On this plate the users of a linear stage mount their work: 150 kg flat or 30 kg upright. The datum is its middle, at the underside; x runs along the travel.

- Two spacer bars below, with M4 screws passing down at x = ±24.5 and ±50.5, y = ±32 and ±58. 3 mm dowels stand 5 up at x = ±37.5, y = ±45.
- A nut housing, 55 wide, from x = 12 to past the far end, its top at height 4. M5 threads at x = 18 and 48, y = ±22.5. A cross key 4 wide and 20 long at x = 33 stands 2 above it and brings 2,260 N of thrust.
- Fixtures use M5 at x = ±60 and ±70 with y = 0 and ±50, and at x = 0 with y = ±50.
- No screw head may stand above the top.
- Width limit 140. 600 a year.

The outermost screws set the outline: fixture threads at x = 70 and M4 screws at y = 58 each keep 5 mm from their centres to the edge, which gives 150 x 126 mm. The plate is 12 mm of 6061-T6, milled and black anodised.

A pocket 4 mm deep and 55.1 mm wide, open at the far end, locates the nut housing and leaves 8 mm above it. A keyway in its floor takes the thrust, so the M5 screws only clamp. Their heads are sunk 5.3 mm, with 2.7 mm of metal under them. The M4 heads are sunk 4.3 mm.

The two dowels of one bar would fight each other in tight round holes. On each side the one at x = -37.5 is pressed in, and the other stands in a slot 4 mm long, which fixes direction only.

The fourteen M5 threads go right through, so a screw over the nut housing may enter only 7 mm.

CAD program (CadQuery, mm):

```python
"""Table."""

import cadquery as cq

AXIS_Z = 58  # height of the screw
EDGE = 0.5  # chamfer on plates and lead-in on bores
BREAK = 0.3  # lead-in on dowel holes, shoulders and pockets
CLEAR = {3: 3.4, 4: 4.5, 5: 5.3, 6: 6.6, 8: 9}
DOWEL_D, DOWEL_L, DOWEL_IN = 3, 12, 7
DOWEL_OUT = DOWEL_L - DOWEL_IN
DOWEL_PRESS, DOWEL_SLIP = 0.02, 0.03  # the hole that holds one is reamed this much under, the one that slips over it this much over
DOWEL_ROOM = 1.5  # depth past a dowel's end
BASE_H = 30
CELL = 30  # pitch of slots and cores
CELL_YS = [CELL * k for k in (-1.5, -0.5, 0.5, 1.5)]
SEAT_Z = BASE_H  # milled seats of rails and bearing block
RAIL_Y = CELL_YS[-1]
GUIDE_H = 28
GUIDE_HOLES = 26
GUIDE_THREAD = 4
GUIDE_PITCH = 75  # from block to block along a rail
TABLE_L, TABLE_W, TABLE_T = 150, 126, 12
SPACER_T = 18
SPACER_Z = SEAT_Z + GUIDE_H
TABLE_Z = SPACER_Z + SPACER_T
TABLE_CBORE = 7.5
TABLE_SINK = 4.3
GUIDE_XS = [-GUIDE_PITCH / 2, GUIDE_PITCH / 2]
SPACER_HOLES = [(x + i * GUIDE_HOLES / 2, j * GUIDE_HOLES / 2) for x in GUIDE_XS for i in (-1, 1) for j in (-1, 1)]  # about the rail
TABLE_SCREWS = [(x, side * RAIL_Y + y) for side in (-1, 1) for x, y in SPACER_HOLES]
TABLE_DOWELS = [(x, side * RAIL_Y) for side in (-1, 1) for x in GUIDE_XS]  # pressed into the bars
TABLE_DOWEL_SEATS, TABLE_DOWEL_SLOTS = TABLE_DOWELS[::2], TABLE_DOWELS[1::2]  # in the table one of each pair is pressed too, the other stands in a slot
DOWEL_SLOT_L, DOWEL_SLOT_W, DOWEL_SLOT_DEEP = DOWEL_D + 1, DOWEL_D + DOWEL_SLIP, DOWEL_OUT + DOWEL_ROOM
WORK_THREAD, WORK_XS, WORK_Y = 5, (-70, -60, 60, 70), 50  # screws go in 11 deep at most, 7 over the nut housing
WORK_HOLES = [(x, y) for x in WORK_XS for y in (-WORK_Y, 0, WORK_Y)] + [(0, -WORK_Y), (0, WORK_Y)]
FLANGE_FLATS = 44
HOUSING_W, HOUSING_H = 55, FLANGE_FLATS  # passes between the guide blocks
HOUSING_FRONT = 12
HOUSING_XS, HOUSING_Y = (18, 48), 22.5
HOUSING_SCREWS = [(x, side * HOUSING_Y) for x in HOUSING_XS for side in (-1, 1)]
HOUSING_THREAD = 5
HOUSING_CBORE = 10
HOUSING_SINK = 5.3
POCKET_DEEP = AXIS_Z + HOUSING_H / 2 - TABLE_Z  # in the table's underside
POCKET_W, POCKET_R = HOUSING_W + 0.1, 6.5
THRUST_KEY_X, THRUST_KEY_W, THRUST_KEY_L = sum(HOUSING_XS) / 2, 4, 20  # DIN 6885 A, across the joint of housing and table
THRUST_KEY_IN = THRUST_KEY_W / 2
KEYWAY_L, KEYWAY_W, KEYWAY_DEEP = THRUST_KEY_L + 1, THRUST_KEY_W + 0.03, THRUST_KEY_IN + 0.2  # in the table

# pocket that locates the nut housing, open at the far end
pocket = (
    cq.Workplane("XY")
    .box(TABLE_L, POCKET_W, POCKET_DEEP, centered=(False, True, False))
    .edges("|Z")
    .fillet(POCKET_R)
    .translate((HOUSING_FRONT - POCKET_R, 0, 0))
)
keyway = (
    cq.Workplane("XY", origin=(THRUST_KEY_X, 0, POCKET_DEEP))
    .slot2D(KEYWAY_L, KEYWAY_W, 90)
    .extrude(KEYWAY_DEEP)
)

table = (
    cq.Workplane("XY")
    .box(TABLE_L, TABLE_W, TABLE_T, centered=(True, True, False))
    .faces(">Z")
    .edges()
    .chamfer(EDGE)
    .cut(pocket)
    .pushPoints(TABLE_DOWEL_SLOTS)
    .slot2D(DOWEL_SLOT_L, DOWEL_SLOT_W)
    .cutBlind(DOWEL_SLOT_DEEP)
    .pushPoints(TABLE_DOWEL_SEATS)
    .circle((DOWEL_D - DOWEL_PRESS) / 2)
    .cutBlind(DOWEL_OUT + DOWEL_ROOM)
    .faces("<Z")
    .edges()
    .chamfer(BREAK)
    .cut(keyway)
)
table = (
    table.faces(">Z")
    .workplane(origin=(0, 0, TABLE_T))
    .pushPoints(TABLE_SCREWS)
    .cboreHole(CLEAR[GUIDE_THREAD], TABLE_CBORE, TABLE_SINK)
    .pushPoints(HOUSING_SCREWS)
    .cboreHole(CLEAR[HOUSING_THREAD], HOUSING_CBORE, HOUSING_SINK)
    .pushPoints(WORK_HOLES)
    .hole(WORK_THREAD)
)

result = table
```
